Under the waist reducer of a palletizing robot, grease must stay in while a cable tube turns through the middle. This part closes the reducer from below and is fitted overhead, inside the base. The datum is the reducer's lower face.

- Reducer case: Ø450 outside, Ø382 bore, and 8 mm up to the turning carrier.
- That face has twelve M8 threads on Ø424, the first at 15°, and a groove from Ø389 to Ø397 with an O-ring.
- Tube: Ø75, ground, turning ±180°, ending 17 mm below the face. A 75 × 95 × 10 lip seal runs on it.
- Grease must drain at the lowest point through an M10×1 plug, reachable from the back of the base.
- No load but the grease and the seal's press fit.
- Three hundred a year.

Someone holds this disc over their head while starting the screws, which speaks for aluminium: about 5.5 kg in 6061, against 16 in steel. It is milled from plate.

The disc is Ø446 and 10 mm thick, flat where the O-ring bears. A spigot 5 mm high and 0.16 mm smaller than the Ø382 bore centres it, so the lip seal runs true to the tube. The spigot stays 3 mm clear of the turning carrier.

Disc and spigot make 15 mm together. That is what the seal needs: a Ø95 pocket 10 mm deep and a 5 mm ledge below to press against. The ledge's Ø82 hole clears the tube by 3.5 mm all round. The drain thread goes through the same 15 mm, 165 mm from the centre on the side toward the back of the base. Twelve 9 mm holes take the case's screws, 110 mm apart.

The part in CadQuery (millimetres):

```python
"""Waist cover."""

import cadquery as cq

PLAY = 0.16  # comes off the spigot, which enters the reducer's bore
LEAD = 0.8  # lead-in of bored seats
CLEAR = {3: 3.4, 4: 4.5, 5: 5.5, 6: 6.6, 8: 9, 10: 11, 12: 13.5, 16: 17.5, 20: 22}
WAIST_GEAR = dict(carrier=380, cover_taps=(424, 12, 15))  # cover_taps: circle, count, first angle
WAIST_COVER = dict(d=446, thick=10, pilot=WAIST_GEAR["carrier"] + 2, drain=[(-165, 0)])  # the floor of the waist's grease room
PILOT = 5  # height of the spigot
SEAL = dict(width=10)  # DIN 3760; the tube's seal is 75 x 95 x 10
TUBE = dict(collar=80, seal=95)

COVER_SPIGOT, COVER_HOLE = WAIST_COVER["pilot"] - PLAY, TUBE["collar"] + 2

# plate and spigot, with the seal's seat
cover = (
    cq.Workplane("XY")
    .circle(WAIST_COVER["d"] / 2)
    .extrude(-WAIST_COVER["thick"])
    .faces(">Z")
    .workplane(origin=(0, 0, 0))
    .circle(COVER_SPIGOT / 2)
    .extrude(PILOT)
    .faces(">Z")
    .workplane(origin=(0, 0, 0))
    .cboreHole(COVER_HOLE, TUBE["seal"], SEAL["width"])
)

# lead-ins of the spigot and the seat
cover = cover.faces(">Z").edges().chamfer(LEAD)

# drain and rim holes
circle, count, first = WAIST_GEAR["cover_taps"]
cover = (
    cover.faces(">Z")
    .workplane(origin=(0, 0, 0))
    .pushPoints(WAIST_COVER["drain"])
    .hole(10)
    .faces(">Z")
    .workplane(origin=(0, 0, 0))
    .polarArray(circle / 2, first, 360, count)
    .hole(CLEAR[8])
)

result = cover
```
